Design the back and both ends of the body of an outdoor, wall-mounted bus bar box. Measure from the middle of the back's outer face.

- The door, 1,270 × 914 mm, matches the body's outline.
- Top and bottom walls, 2 mm thick, fit between the ends, flush with their edges. Their front edges run 35 mm inward at 254 mm from the datum, then forward to a sealing strip at 274 mm, which lies 22 to 35 mm from the outside. Yours must meet them at the corners.
- The door's gasket, 14 mm wide, is centred 27 mm from the outside and pushes with 120 N/m.
- Four feet behind the back take M10 bolts at 1,218 × 850 mm. The bolts screw into blind nuts inside, whose 25 mm flanges are welded to the back all round the holes. On average each bears (115 × 9.81 + 500) / 4 = 407 N.
- Studs and a ground boss land inside and need no holes.

IP66, −30 to 60 °C, at most 35 kg, 800 a year.

The body has to keep rain out and carry an average of 407 N at each foot, within 35 kg. I fold the back and both ends from one sheet of DC01 steel, so no seam runs up the back corners. About 1.72 m² at 2 mm weighs 1.72 × 2 × 7.85 = 27 kg; at 3 mm it would be 40 kg. At 800 a year, laser cutting and a press brake avoid the cost of press tools. Powder coat follows the welding.

Each end folds 35 mm inward, 20 mm forward and 13 mm outward. The last fold gives the gasket a flat land 9 mm wide. Behind it lies a gutter 18 mm wide, which leads drips past the opening. The folded edges are mitred at 45° to meet those of the top and bottom walls.

Four 11 mm holes clear the M10 foot bolts, 26 mm from the ends' outer faces and 32 mm from the top and bottom edges. The blind nuts, welded on inside, seal these holes. The rest of the back stays unpierced.

The part in CadQuery (millimetres):

```python
"""Body wrapper. Back and both ends in one sheet."""

import math
import cadquery as cq

LENGTH, HEIGHT, DEPTH = 1270, 914, 254
SHEET = 2
BEND_R = 2  # inside radius of the folds of body and door
FOLD = BEND_R + SHEET
FLANGE = 35  # from a wall's outside to the opening
NECK = 20  # the lip stands this far in front of the flange
LIP = 13  # the sealing face, turned outward over the gutter
FOOT_X, FOOT_Y = LENGTH / 2 - 26, HEIGHT / 2 - 32  # the bolts in the back
M10_CLEAR = 11
GASKET_SHUT = 6
DOOR_Z = DEPTH + NECK + GASKET_SHUT + SHEET  # the door's outer face when shut


def gutter_lip(length):
    """A wall's front edge along x, folded inward (+y), forward and outward again; its ends are mitred for the corner welds."""
    front = DEPTH + NECK
    bend_mid = BEND_R * math.sqrt(0.5)
    mitre = (
        cq.Workplane("XY")
        .polyline([
            (-length / 2, 0),
            (length / 2, 0),
            (length / 2 - 2 * FLANGE, 2 * FLANGE),
            (-length / 2 + 2 * FLANGE, 2 * FLANGE),
        ])
        .close()
        .extrude(DOOR_Z)
    )
    # the gutter's space, bounded by the skin of the folded strip
    gutter = (
        cq.Workplane("YZ", origin=(-length / 2, 0, 0))
        .moveTo(0, DEPTH - FOLD)
        .lineTo(SHEET, DEPTH - FOLD)
        .threePointArc((FOLD - bend_mid, DEPTH - FOLD + bend_mid), (FOLD, DEPTH - SHEET))
        .lineTo(FLANGE - FOLD, DEPTH - SHEET)
        .tangentArcPoint((FOLD, FOLD))
        .lineTo(FLANGE, front - FOLD)
        .tangentArcPoint((-FOLD, FOLD))
        .lineTo(FLANGE - LIP, front)
        .lineTo(FLANGE - LIP, DOOR_Z)
        .lineTo(0, DOOR_Z)
        .close()
        .extrude(length)
        .intersect(mitre)
    )
    skin = gutter.faces(
        cq.selectors.BoxSelector((-1, SHEET, DEPTH - FOLD), (1, FLANGE + 1, front + 1))
    )
    # the sheet's thickness lies on the gutter's side of the skin
    sheets = [
        cq.Solid.makeSolid(face.thicken(-SHEET).Shells()[0]) for face in skin.vals()
    ]
    return cq.Workplane("XY").newObject(sheets).combine()


lip = gutter_lip(HEIGHT).translate((0, -LENGTH / 2, 0))
foot_bolts = (
    cq.Workplane("XY")
    .rarray(2 * FOOT_X, 2 * FOOT_Y, 2, 2)
    .circle(M10_CLEAR / 2)
    .extrude(SHEET)
)
wrapper = (
    cq.Workplane("XY")
    .box(LENGTH, HEIGHT, DEPTH - FOLD, centered=(True, True, False))
    .edges("|Y and <Z")
    .fillet(FOLD)
    .faces(">Z or <Y or >Y")
    .shell(-SHEET)
    .union(lip.rotate((0, 0, 0), (0, 0, 1), 90))
    .union(lip.rotate((0, 0, 0), (0, 0, 1), 270))
    .cut(foot_bolts)
)

result = wrapper
```
